The pulling rod of a robot's counterbalance ends in this part, which holds the bearing that swings on a pin at the arm. The bearing is a sealed spherical roller bearing, 80 mm outside and 28 mm wide; the rod's end face stands 90 mm from the bearing's centre and carries an M24 x 2 thread 30 mm long, and a 104 mm cap on the pin's outer end lies 19 mm from the bearing's middle plane. The pull reaches 44 kN after a quick stroke and never reverses, the place is open to dust and knocks, and 400 are needed a year.

A flat shape with one bore and one thread is milled from C45 plate, 36 mm thick. That leaves 1 mm to the pin's cap and 6 mm of steel beside the thread.

The eye is 110 mm round. At its thinnest, two sides of 15 x 36 mm share the pull: 44,100 / 1,080 = 41 MPa. The shank is 54 mm wide and keeps 30 MPa beside the threaded hole. Fillets of 12 mm lead it into the eye.

The bearing's seat is bored 0.03 mm under 80 mm and goes in from the cap's side to a 4 mm lip with a 72 mm hole, so the bearing is pressed home against a stop and sits in the middle of the plate. The thread is blind; its drill's point ends about 6 mm short of the bearing seat. Paint covers the rest.

CAD program (FreeCAD, mm):

```python
"""Rod eye."""

import math
import FreeCAD as App
import Part
from FreeCAD import Vector

TIGHT = 0.01  # k5 and N7, at a bearing's ring or under a keyed gear
LEAD_IN = 0.5  # chamfer of turned edges and bored mouths
EYE_D = 110
EYE_W = 36
ROD_EYE_L = 90
X, Y, Z = Vector(1, 0, 0), Vector(0, 1, 0), Vector(0, 0, 1)
DRILL_POINT = 1 / math.tan(math.radians(59)) / 2  # length of a drill's point, in diameters


def eye_outline(reach):
    """A bearing eye with a shank that ends reach from its middle, in x and z."""
    r, half, fillet = EYE_D / 2, 54 / 2, 12
    cx = half + fillet
    cz = math.copysign(math.sqrt((r + fillet) ** 2 - cx ** 2), reach)

    def neck(side):
        """The fillet between shank and eye: its ends and a point between them."""
        centre = Vector(side * cx, 0, cz)
        to_shank = Vector(-side, 0, 0)
        to_eye = centre * (-1 / (r + fillet))
        between = (to_shank + to_eye).normalize()
        return [centre + direction * fillet for direction in (to_shank, between, to_eye)]

    right, left = neck(1), neck(-1)
    end_right, end_left = Vector(half, 0, reach), Vector(-half, 0, reach)
    top = Vector(0, 0, -math.copysign(r, reach))
    edges = [
        Part.LineSegment(end_left, end_right).toShape(),
        Part.LineSegment(end_right, right[0]).toShape(),
        Part.Arc(*right).toShape(),
        Part.Arc(right[2], top, left[2]).toShape(),
        Part.Arc(*reversed(left)).toShape(),
        Part.LineSegment(left[0], end_left).toShape(),
    ]
    return Part.Face(Part.Wire(edges))


def make_rod_eye():
    outline = eye_outline(-ROD_EYE_L)
    outline.translate(Vector(0, -EYE_W / 2, 0))
    eye = outline.extrude(Y * EYE_W)

    # bearing seat
    front = Vector(0, -EYE_W / 2, 0)
    seat = (80 - 3 * TIGHT) / 2
    eye = eye.cut(Part.makeCone(seat + LEAD_IN, seat, LEAD_IN, front, Y))
    eye = eye.cut(Part.makeCylinder(seat, EYE_W / 2 + 14, front, Y))

    # shoulder
    eye = eye.cut(Part.makeCylinder(72 / 2, EYE_W + 1, front, Y))

    # thread
    size, pitch, depth = 24, 2, 33
    drill = size - pitch
    floor = depth + 2 * pitch
    end = Vector(0, 0, -ROD_EYE_L)
    eye = eye.cut(Part.makeCylinder(size / 2, depth, end, Z))
    eye = eye.cut(Part.makeCylinder(drill / 2, floor, end, Z))
    eye = eye.cut(Part.makeCone(drill / 2, 0, drill * DRILL_POINT, end + Z * floor, Z))
    return eye.removeSplitter()


result = make_rod_eye()
Part.show(result)
```
